Where the blast hose screws into a crawler's head, the joint must hold 8 bar of air full of grit. The coupling, G 1 1/2 with a 32 mm bore, screws down a thread of 44.85 mm inner diameter. Below the thread is a plain groove, 48.4 mm across and 4 mm high. The nozzle's flat top, 44 mm across with a 32 mm inlet, stands 3 mm below the thread's end. The seal lies between coupling and nozzle, and must not fall out when the hose is taken off, even with the head upside down. Crews will change it on site by hand. 60 a year, plus spares.

A flat ring of natural rubber seals here: it is soft enough to close on a gritty face, and stands grit better than harder plastics. It is cut from 3 mm sheet by laser, with no tool to pay for.

At 3 mm it fills the height from the nozzle's top to the thread's end, so the coupling starts to squeeze it as its own end reaches the last turn. The hole is 36 mm, 4 more than the bores of hose and nozzle. The groove presses the ring from 50 to 48.4 mm, which closes the hole to about 34 mm and leaves the squeezed rubber 1 mm of room all round. A 32 mm hole would match hose and nozzle only while the ring lies loose: the groove would close it to about 30 mm, and the coupling's squeeze further, so that a lip of 0.9 mm or more would stand in the stream for the grit to cut.

The outside is 50 mm, 1.6 more than the groove. The ring is folded past the thread, springs out and grips the groove. Since the thread is 5 mm narrower than the ring, it also can't drop out when the head hangs upside down.

CAD program (build123d, mm):

```python
"""Hose gasket."""

from functools import cache
from build123d import *

STANDING = (Align.CENTER, Align.CENTER, Align.MIN)
HOSE_RELIEF = (48.4, 4)
HOSE_GASKET_T = 3


def disc(d, low, high, mode=Mode.ADD):
    with Locations((0, 0, low)):
        Cylinder(d / 2, high - low, align=STANDING, mode=mode)


@cache
def make_hose_gasket():
    """Stays in the thread's relief when the hose is off"""
    with BuildPart() as gasket:
        disc(HOSE_RELIEF[0] + 1.6, 0, HOSE_GASKET_T)
        disc(36, 0, HOSE_GASKET_T, Mode.SUBTRACT)  # the groove closes it to about 34, clear of the 32 bores of hose and nozzle
    return gasket.part


result = make_hose_gasket()
```
